The right side of an upright ball-screw slide stands open, and this part closes it over the slide's height of 410 mm to keep hands and dust from the rail and screw. With the datum on the mounting plate's front face, at the slide's middle and foot, the end blocks present side faces at 60 mm; the lower one has M4 threads 38 and 62 mm forward, at heights of 10 and 30 mm, and the plate has M5 threads 76.5 mm out at heights of 45, 205 and 365 mm. A saddle runs past at 58 mm, a moving bar's front is 94 mm forward, the heads of M8 screws on the plate begin at 98 mm, no working load acts beyond knocks in service, and 20 are needed a year.

The part needs one wide leg that stands forward and one narrow leg to screw down, which is an unequal angle. I saw it from aluminium angle, 90 x 25 mm and 8 mm thick, to 410 mm and drill it in a jig. Nothing is bent or welded.

The wide leg's inner face lies on the end blocks at 60 mm, so the saddle passes with 2 mm to spare. At 90 mm deep it covers the side almost to the front of the moving bar. The narrow leg ends at 85 mm, 13 mm short of the M8 heads.

Four 4.5 mm holes fix it to the lower block, and three 5.5 mm holes, 160 mm apart, hold it along the plate. With 8 mm of metal it stays straight when knocked, and can't spring into the saddle's path.

The part in build123d (millimetres):

```python
"""Lift cheek. Its origin lies at mid-length on the corner where the plate meets the end blocks' side; x points outward, y forward and z down, so the four holes for the lower block are at the +z end."""

from types import SimpleNamespace as Sizes
from build123d import *

END_T = 40
LIFT = Sizes(  # the upright ball-screw slide
    plate=(300, 425), guide=15, rail_x=38, rail_l=320, screw_d=16, lead=5, screw_y=-50, journal=10,
    nut=(28, 32), flange=(48, 40, 38), nut_m=5, saddle=(116, 46, 120), saddle_z=175, block_zs=(29, 91), head_z=370,
    bearing=(12, 28, 16), end_w=120, buffer_x=42, switch_x=0, servo=400, lantern=(84, 58, 70), coupling=(30, 10.5), dog_xs=(-130, 130))
CHEEK, CHEEK_T, CHEEK_SCREWS, CHEEK_SCREW_Y, CHEEK_FOOT_PITCH = (25, 90), 8, (24, 20), 50, 160
CLEARANCE = {3: 3.4, 4: 4.5, 5: 5.5, 6: 6.6, 8: 9, 10: 11, 12: 13.5}
CUT = Mode.SUBTRACT
UNDER = (Align.CENTER, Align.CENTER, Align.MAX)


def grid(dx, dy, centre=(0, 0)):
    return [(centre[0] + i * dx / 2, centre[1] + j * dy / 2) for i in (-1, 1) for j in (-1, 1)]


def row(length, pitch):
    """Places at this pitch, centred on a length about 0."""
    count = round(length / pitch)
    return [(k - (count - 1) / 2) * pitch for k in range(count)]


def back(y, points=((0, 0),)):
    return [Pos(x, y, z) * Rot(-90, 0, 0) for x, z in points]


def right(x, points=((0, 0),)):
    return [Pos(x, y, z) * Rot(0, 90, 0) for y, z in points]


def recesses(spots, d, depth):
    with Locations(*spots):
        Cylinder(d / 2, depth, align=UNDER, mode=CUT)


HOLES = []  # the hole table of the piece that is being built, for its programs


def listed(spots, kind, d, depth, **more):
    HOLES.extend(Sizes(spot=spot, kind=kind, d=d, depth=depth, **more) for spot in spots)
    recesses(spots, d, depth)


def drilled(spots, d, depth, blind=False):
    listed(spots, "drilled", d, depth, blind=blind)


CHEEK_L, CHEEK_FOOT_X = LIFT.head_z + END_T, (CHEEK[0] + CHEEK_T) / 2
CHEEK_POINTS = grid(*CHEEK_SCREWS, (-CHEEK_SCREW_Y, END_T / 2))
CHEEK_FOOT_ZS = row(3 * CHEEK_FOOT_PITCH, CHEEK_FOOT_PITCH)
way = 1

with BuildPart() as cheek:
    with BuildSketch():
        Rectangle(CHEEK[0], CHEEK_T, align=Align.MIN)
        Rectangle(CHEEK_T, CHEEK[1], align=Align.MIN)
    extrude(amount=CHEEK_L / 2, both=True)
    drilled(right(CHEEK_T, [(-y, way * (CHEEK_L / 2 - z)) for y, z in CHEEK_POINTS]), CLEARANCE[4], CHEEK_T)
    drilled(back(CHEEK_T, [(CHEEK_FOOT_X, z) for z in CHEEK_FOOT_ZS]), CLEARANCE[5], CHEEK_T)

result = cheek.part
```
